The arms of this quadcopter hang on the two side walls of its body. When the rotors pull, the walls try to fold together at the top. This part holds them apart.

Each side lifts with 10 N acting 84 mm outboard of its wall. Two tie rods, 41.5 mm long, join the walls 3.25 mm below this part's mid-plane. Take the midpoint between its two wall slots as datum: the slots are centred 7 mm ahead and 7 mm behind, each 9.1 × 1.55 mm overall with fully round ends, in walls 1.5 mm thick. The rods cross 12.5 mm ahead of the datum and 0.5 mm behind it. Make it as light as the squeeze allows; 2,000 are needed each year.

First the squeeze: 10 × 84 = 840 N mm, over a lever of 3.25 mm, is about 260 N if this deck is the only strut.

I rout it from 1.5 mm phenolic laminate to suit the slots. It is 29.5 mm long, so it covers both tie rods. It is tightest at the shoulders beside the tabs, with 7.1 mm in all, and 260 / (7.1 × 1.5) gives 24 MPa, which won't crush the sheet.

Buckling is the harder test, and the reason why the deck has no vents. For bending across its 41.6 mm, the full length gives I = 29.5 × 1.5³ / 12 = 8.3 mm⁴. At a modulus of 7 GPa, and with the ends taken as hinged because the walls tilt, it buckles at π² × 7,000 × 8.3 / 41.6² = 330 N, 70 N above the squeeze. Three pairs of vents would save about 0.6 g, but they would leave the sheet worth a plain strip about 16 mm long, with 4.5 mm⁴, which buckles at 180 N, 80 N short. I don't spend the 70 N on smaller vents either: a sheet only 0.1 mm under its thickness already brings 330 N down to 270 N.

At 41.6 mm the deck is 0.1 mm wider than the rods are long, so it is already clamped before the rotors pull. Two 8 mm tabs a side locate it. They stop 0.2 mm short of the walls' outer faces, so that they can't stand proud there.

The part in CadQuery (millimetres):

```python
"""Top deck. The nose is toward -y; the midpoint between the wall slots is at y = -21, and z = 0 is the underside."""

import cadquery as cq

SHEET = 1.5
LEAD_IN = 0.3
INSIDE = 41.5
OUTSIDE = INSIDE + 2 * SHEET
PINCH = 0.1  # the decks are this much wider than the cross rods are long, so the rods' screws clamp them
DECK_WIDE = INSIDE + PINCH
TAB, TAB_RELIEF = 8, 0.8
SET_BACK = 0.2  # the tabs end this far short of the walls' outer faces
TOP_Y, TOP_LONG, TOP_TABS = -21, 29.5, (-28, -14)  # no vents: with them the deck would buckle when the rotors pull


def deck_blank(front, rear, tabs):
    """A plate between the side plates, with tabs that reach into them; each tab has a relief at its root and a lead-in at its tip."""
    edge = DECK_WIDE / 2
    tip = OUTSIDE / 2 - SET_BACK
    half = TAB / 2
    outline = cq.Workplane("XY").moveTo(0, front).lineTo(edge, front)
    for y in tabs:
        outline = (
            outline.lineTo(edge, y - half - 2 * TAB_RELIEF)
            .threePointArc((edge - TAB_RELIEF, y - half - TAB_RELIEF), (edge, y - half))
            .lineTo(tip - LEAD_IN, y - half)
            .lineTo(tip, y - half + LEAD_IN)
            .lineTo(tip, y + half - LEAD_IN)
            .lineTo(tip - LEAD_IN, y + half)
            .lineTo(edge, y + half)
            .threePointArc((edge - TAB_RELIEF, y + half + TAB_RELIEF), (edge, y + half + 2 * TAB_RELIEF))
        )
    return outline.lineTo(edge, rear).lineTo(0, rear).mirrorY()


blank = deck_blank(TOP_Y - TOP_LONG / 2, TOP_Y + TOP_LONG / 2, TOP_TABS)
result = blank.extrude(SHEET)
```
